The tool in a 16 mm chuck stands on this stop, which sets its length over at least 8 mm and lets coolant at 80 bar through a bore of at least 3.5 mm. From the spindle-side mouth of the chuck's 10 mm guide bore, the bore runs 13 mm deep to a flat floor; an M8 x 1 thread follows from 13 to 19 mm and opens into a 17 mm well. Set fully back, the stop must support the tool at 19 mm and not stand out of the mouth, where a coolant tube sits. A 4 mm hex key turns it from the spindle side, an 8 x 1 O-ring rubbing in the guide bore must hold the setting, and the travel must end on a firm stop. Yearly need: 2,000.

One turned piece of 42CrMo4 does the setting, the stopping and the coolant passage. It is 19 mm long, so when its tail is flush with the mouth its tip is level with the well's floor. The 3 mm collar then has 10 mm to travel before it lands on the floor of the 13 mm guide bore.

The collar is 9.8 mm across and carries the O-ring in an 8.4 mm groove. That leaves 0.8 mm for a 1 mm cord, a squeeze of a fifth, and its drag holds the setting.

The hexagon is broached right through, 4.05 mm across flats over a 4.1 mm hole. It takes the key and passes the coolant, and a through hole lets the broach push its chips out. A 6.6 mm neck behind the thread gives the threading tool its run-out. The stop is then hardened and blackened.

The part in build123d (millimetres):

```python
"""Length stop."""

from build123d import *

TUBE_FLOOR = 22
EDGE = 0.5
SEAM = 0.2
CORNER = 0.5
WELL_FLOOR = 41
THREAD_CHAMFER = 0.7
STOP_D = 8
STOP_NECK_D = 6.6
STOP_NECK_L = 1.5
STOP_HEX = 4.05
STOP_BORE_D = 4.1
STOP_COLLAR_D = 9.8
STOP_COLLAR_L = 3
O_GROOVE_D = 8.4
O_GROOVE_W = 1.5
STOP_AT = TUBE_FLOOR + STOP_COLLAR_L
STOP_L = WELL_FLOOR - STOP_AT


def section(points, plane=Plane.XZ):
    """The sketch inside points (u, v), or (u, v, radius) where the corner is round."""
    with BuildSketch(plane) as outline:
        Polygon(*[p[:2] for p in points], align=None)
        for u, v, radius in (p for p in points if len(p) == 3):
            fillet(outline.vertices().sort_by_distance((u, v, 0))[0], radius)
    return outline.sketch


def stop_profile(groove=()):
    """From the tip, on which the tool stands, to the tail; the collar's front face is z = 0."""
    r, collar = STOP_D / 2, STOP_COLLAR_D / 2
    return [(r - THREAD_CHAMFER, STOP_L), (r, STOP_L - THREAD_CHAMFER), (r, STOP_NECK_L + THREAD_CHAMFER), (STOP_NECK_D / 2, STOP_NECK_L),
            (STOP_NECK_D / 2, 0, CORNER), (collar - SEAM, 0), (collar, -SEAM), *groove,
            (collar, SEAM - STOP_COLLAR_L), (collar - SEAM, -STOP_COLLAR_L)]


r, front, rear = STOP_BORE_D / 2, (O_GROOVE_W - STOP_COLLAR_L) / 2, (-O_GROOVE_W - STOP_COLLAR_L) / 2
groove = [(STOP_COLLAR_D / 2, front), (O_GROOVE_D / 2, front), (O_GROOVE_D / 2, rear), (STOP_COLLAR_D / 2, rear)]
coolant_hole = [(r + EDGE, -STOP_COLLAR_L), (r, EDGE - STOP_COLLAR_L), (r, STOP_L - EDGE), (r + EDGE, STOP_L)]
with BuildPart() as stop:
    revolve(section(stop_profile(groove) + coolant_hole), Axis.Z)
    with BuildSketch():
        RegularPolygon(STOP_HEX / 2, 6, major_radius=False)
    extrude(amount=STOP_L, both=True, mode=Mode.SUBTRACT)

result = stop.part
```
